A pipette's pistons are pushed down by a screw that slides without turning, driven by a rotating nut. Sizes in mm, heights from the top of the slider at its highest working position.
- Slider: acetal, 10.2 across and 4 thick, moulded round the screw's lower end; it's keyed against turning, and must neither turn on the screw nor come off when drawn up
- Nut: No. 6-32 thread (3.5 x 0.794), from 2.2 to 12.7
- Travel: 22.3 down; at least 7 of thread must stay in the nut
- Position sensor: beam at 16.2, which the screw's upper end just clears after 15.3 of travel
- Load: 50 N of thrust, 17 N mm
- Must not run back under load at a friction of 0.12
- PTFE grease; air may be damp
- 12,000 a year

Thrust is small here, so the length and the grip in the slider decide the shape. I head the screw from 3 mm stainless 304 wire and roll the thread, which raises it to 3.5 mm. That's quick at 12,000 a year, and 304 doesn't rust in damp air.

The thread is 31.5 mm long. Its end then stands at 31.5 - 15.3 = 16.2 mm when it has to clear the beam, and at full travel 31.5 - 22.3 - 2.2 = 7 mm is still in the nut.

The lower end is a hexagon 5 mm across flats and 2 mm high. Its flats carry the torque into the acetal. Above it 1 mm of plain 3 mm neck lets the acetal close over the hexagon, so the slider can't pull off.

At the thread's root, 2.5 mm across, the thrust gives 50/4.9 = 10 MPa. The lead angle is 4.8° and the friction angle 7.9°, so the screw holds its place.

The model, in build123d:

```python
"""Lead screw. Heights here start under the hexagon, 3 mm below the top of the slider."""

from build123d import *

UP = (0, 0, 1)
LEAD_D = 3.5
LEAD_BLANK = 3
LEAD_L = 32.5
HEX = 5
HEX_H = 2


def rod(d, length, at=(0, 0, 0), way=UP):
    return Solid.make_cylinder(d / 2, length, Plane(at, z_dir=way))


with BuildPart() as screw:
    add([rod(LEAD_BLANK, 1, (0, 0, HEX_H)), rod(LEAD_D, LEAD_L - 1, (0, 0, HEX_H + 1))])
    with BuildSketch():
        RegularPolygon(HEX / 2, 6, major_radius=False)
    extrude(amount=HEX_H)

result = screw.part
```
